- For pulling a 27 kg battery pack out of a crawler's track pod and carrying it. Each pack has two, but one alone must bear the whole pack.
- Datum: the pack's outer face, at the middle of the handle.
- The face has two M5 threads, 15 mm deep, at ±85 mm along the handle.
- With the pack in place, the handle stands in a 16 mm gap between two fixed panels. They come off before anyone grips it.
- Nothing may stand out past the track belt's edge, 51.5 mm from the face.
- A wet, gloved hand must fit.
- Sea water and sand.
- 48 a year.

The gap decides the form. A bow cut from 12 mm plate stands on edge in the 16 mm and leaves 2 mm on each side. It is 51 mm high, just inside the belt's edge.

For a gloved hand the opening is 120 mm long and 38 mm high. The bar above it is 13 mm deep. If one handle carries the pack, 265 N at mid-span gives 265 x 133 / 4 = 8.8 N m, or 26 MPa on the 12 x 13 mm bar. That leaves plenty in 6061-T6 for jerks.

The feet are 12 mm thick and reach outside the bow, so a key gets straight at the M5 screws. A 4 mm radius joins foot and bow, clear of the screw heads.

The laser cuts the whole outline, and the two 5.5 mm holes are drilled through the feet in a jig. Tumbling takes the cut edges off for the hand before hard anodising.

The part in CadQuery (millimetres):

```python
"""Battery handle."""

import cadquery as cq

HANDLE_T, HANDLE_H, HANDLE_BAR, HANDLE_GRIP, HANDLE_FOOT, CASE_FIXING = 12, 51, 13, 120, 12, 85
CLEARANCE = {3: 3.4, 4: 4.5, 5: 5.5, 6: 6.6, 8: 9}


def arch(width, height, radius):
    """A block that stands on y = 0, with its two upper corners rounded."""
    block = cq.Workplane("XY").box(width, height, HANDLE_T, centered=(True, False, True))
    return block.faces(">Y").edges("|Z").fillet(radius)


def make_battery_handle():
    """It stands in the gap between two side panels."""
    return (
        arch(HANDLE_GRIP + 2 * HANDLE_BAR, HANDLE_H, 22)
        .union(arch(2 * CASE_FIXING + 18, HANDLE_FOOT, 3))
        .edges("|Z")
        .filter(lambda e: abs(e.Center().x) < CASE_FIXING and e.Center().y < HANDLE_FOOT + 1)
        .fillet(4)
        .cut(arch(HANDLE_GRIP, HANDLE_H - HANDLE_BAR, 22 - HANDLE_BAR))
        .copyWorkplane(cq.Workplane("XZ"))
        .pushPoints([(s * CASE_FIXING, 0) for s in (-1, 1)])
        .hole(CLEARANCE[5], HANDLE_FOOT)
    )


result = make_battery_handle()
```
